When an engine stand is folded for storage, its front legs are in the air and a spare wheel in the middle must hold up the front of the base. Design the bracket for that wheel. It fits under a level crossmember, 80 mm wide front to back, whose underside is 107 mm above the floor and has two tapped M8 holes, 12 mm ahead of and behind its centre line. The wheel is 80 mm across, its hub is 36 mm long, and its axle is an M10 bolt through a bush. With the legs down the wheel must hang about 8 mm clear of the floor, and its axle should lie 30 mm ahead of the crossmember's centre line to lengthen the folded base. The load is at most the empty stand, 570 N. Yearly need: 10,000.

The load is small, so what matters is where the wheel goes. For 8 mm of clearance the axle must be 48 mm above the floor, which is 59 mm below the seat. To bring it 30 mm forward I rake the blades and keep the crown level under the crossmember.

The bracket is a U of 5 mm S235 strip, pierced and bent in a progressive die, with an inside radius of one thickness. The gap of 38 mm gives the hub 1 mm on each side, and the 50 mm wide crown holds both screws.

Two 9 mm clearance holes in the crown take the M8 screws from below. Their heads sit inside the fork, so I check them against the wheel: the nearer one clears the tread by more than 9 mm. The axle holes are 10.5 mm. The blades run 20 mm past the axle and have rounded ends.

CAD program (CadQuery, mm):

```python
"""Middle fork."""

import cadquery as cq

CLEAR = {8: 9, 10: 10.5, 12: 13, 14: 15}
TUBE_H = 80
BASE_Z = 144
MEMBER_LIFT = 3  # from the underside of the base's 80 mm high tubes up to the crossmember's
WHEEL_D = 80
FORK_W = 50
FORK_T = 5
FORK_GAP = 38
FORK_TIP = 20
FORK_LEAD = 30  # the middle fork rakes its wheel forward, so that the folded stand bears a 10 degree slope
FORK_SCREWS = [(0, -12), (0, 12)]  # M8, tapped into the crossmember
AXLE_DROP = BASE_Z - TUBE_H / 2 - WHEEL_D / 2
MIDDLE_CLEAR = 8  # keeps the middle wheel off the floor when the loaded frame sags and takes up its pins' play
MIDDLE_DROP = AXLE_DROP + MEMBER_LIFT - MIDDLE_CLEAR


def fork_rake(lead, drop):
    """How far the blades' ends lie ahead of the crown."""
    return lead * (1 + FORK_TIP / (drop - 2 * FORK_T))


def make_fork(lead=0, drop=AXLE_DROP):
    depth, half, rake = drop + FORK_TIP, FORK_W / 2, fork_rake(lead, drop)
    length = 2 * (half + rake)
    gap = (
        cq.Workplane("XY")
        .box(FORK_GAP, length, depth, centered=(True, True, False))
        .edges("|Y and >Z")
        .fillet(FORK_T)
        .translate((0, 0, -depth - FORK_T))
    )
    section = (
        cq.Workplane("XY")
        .box(FORK_GAP + 2 * FORK_T, length, depth, centered=(True, True, False))
        .edges("|Y and >Z")
        .fillet(2 * FORK_T)
        .translate((0, 0, -depth))
        .cut(gap)
    )
    outline = [
        (-half, 0),
        (-half, -2 * FORK_T),
        (rake - half, -depth),
        (rake + half, -depth),
        (half, -2 * FORK_T),
        (half, 0),
        (-half, 0),
    ]
    profile = cq.Sketch().polygon(outline).vertices("<Y").fillet(FORK_TIP)
    blade = cq.Workplane("YZ").placeSketch(profile).extrude(FORK_GAP, both=True)
    axle = (
        cq.Workplane("YZ")
        .center(lead, -drop)
        .circle(CLEAR[10] / 2)
        .extrude(FORK_GAP, both=True)
    )
    return section.intersect(blade).cut(axle)


screws = (
    cq.Workplane("XY")
    .pushPoints(FORK_SCREWS)
    .circle(CLEAR[8] / 2)
    .extrude(2 * FORK_T, both=True)
)

result = make_fork(FORK_LEAD, MIDDLE_DROP).cut(screws)
```
